- Purpose: close the two wedges between a conveyor's tail drum and the belt's upper and lower runs, so that no finger is drawn in.
- Datum: drum axis, with x toward the conveyor's inside.
- Drum 82 mm diameter and 130 long; both belt runs have their inner faces 41 mm from the axis plane.
- Side plates stand 140 mm apart and are 8 thick. Each has a slot 16.4 high along x, level with the axis.
- The drum's fixed axle slides in these slots, 40 mm inward and 35 outward. It offers two M5 screws at 74 mm either side of the middle, with sleeves that end at x 43.
- At the inmost setting, the bed's end is 54 mm from the axis.
- Hand pushes of 50 N; wood dust. 100 a year.

The drum moves by 75 mm in all, so the guard has to travel with its axle. The only way out to the axle's screws is through the side plates' slots, and that gives the part its shape.

It is one piece of 3 mm S235, laser-cut and bent to a channel that opens toward the drum. The back lies from x 43 to 46, 8 mm short of the bed at the inmost setting. Its flanges have their outer faces 39 mm above and below the axis, 2 mm from the belt. They reach in to x 23.5, where their inner corners are 2 mm from the drum.

The body is 138 mm wide, 1 mm clear of each side plate, so it also covers the space past the drum's ends.

Two tongues continue the back, 16 mm high in the 16.4 mm slots and 163 mm over their ends. Their 5.5 mm holes take the M5 screws. As they lie flat with the back, they come from the same blank with no extra bend or weld. The surface is zinc plated.

The model, in build123d:

```python
"""Tail nip guard. Screwed to the tail axle by two tongues, which run in the tail plates' slots."""

import math
from build123d import *

CLEAR = {4: 4.5, 5: 5.5, 6: 6.6, 8: 9}
PLATE_R = 2
DRUM_D = 82
DRUM_NIP_T, DRUM_NIP_GAP = 3, 2  # finger guards inside the belt's loop, and their gap to belt and drum
DRUM_NIP_R, DRUM_NIP_Z = DRUM_D / 2 + DRUM_NIP_GAP, DRUM_D / 2 - DRUM_NIP_GAP
DRUM_NIP_BACK = DRUM_NIP_R + DRUM_NIP_T
TAIL_NIP_W = 138
TAIL_NIP_TONGUES = 163
TAIL_NIP_SCREW_Y = 74
AXLE_FLATS = 16


def nip_tip(z):
    """Where the flange ends whose outer face lies z from the drum's axis."""
    return math.sqrt(DRUM_NIP_R ** 2 - (z - DRUM_NIP_T) ** 2)


def nip_channel(top):
    """A channel that opens toward the drum at the origin; its flanges fill the wedges between drum and belt."""
    t, height = DRUM_NIP_T, top + DRUM_NIP_Z
    with BuildSketch() as section:
        with Locations((0, top - height / 2)):
            RectangleRounded(2 * DRUM_NIP_BACK, height, 2 * t)
            RectangleRounded(2 * DRUM_NIP_R, height - 2 * t, t, mode=Mode.SUBTRACT)
        for z, edge in ((top, Align.MIN), (DRUM_NIP_Z, Align.MAX)):
            with Locations((nip_tip(z), 0)):
                Rectangle(DRUM_D, DRUM_D, align=(Align.MAX, edge), mode=Mode.SUBTRACT)
    return section.sketch


def nip_tongues():
    with BuildSketch() as tongues:
        RectangleRounded(AXLE_FLATS, TAIL_NIP_TONGUES, PLATE_R)
        with GridLocations(0, 2 * TAIL_NIP_SCREW_Y, 1, 2):
            Circle(CLEAR[5] / 2, mode=Mode.SUBTRACT)
    return tongues.sketch


with BuildPart() as guard:
    extrude(nip_channel(DRUM_NIP_Z), TAIL_NIP_W / 2, both=True)
    with BuildSketch(Plane.YZ.offset(DRUM_NIP_R)):
        add(nip_tongues())
    extrude(amount=DRUM_NIP_T)

result = guard.part
```
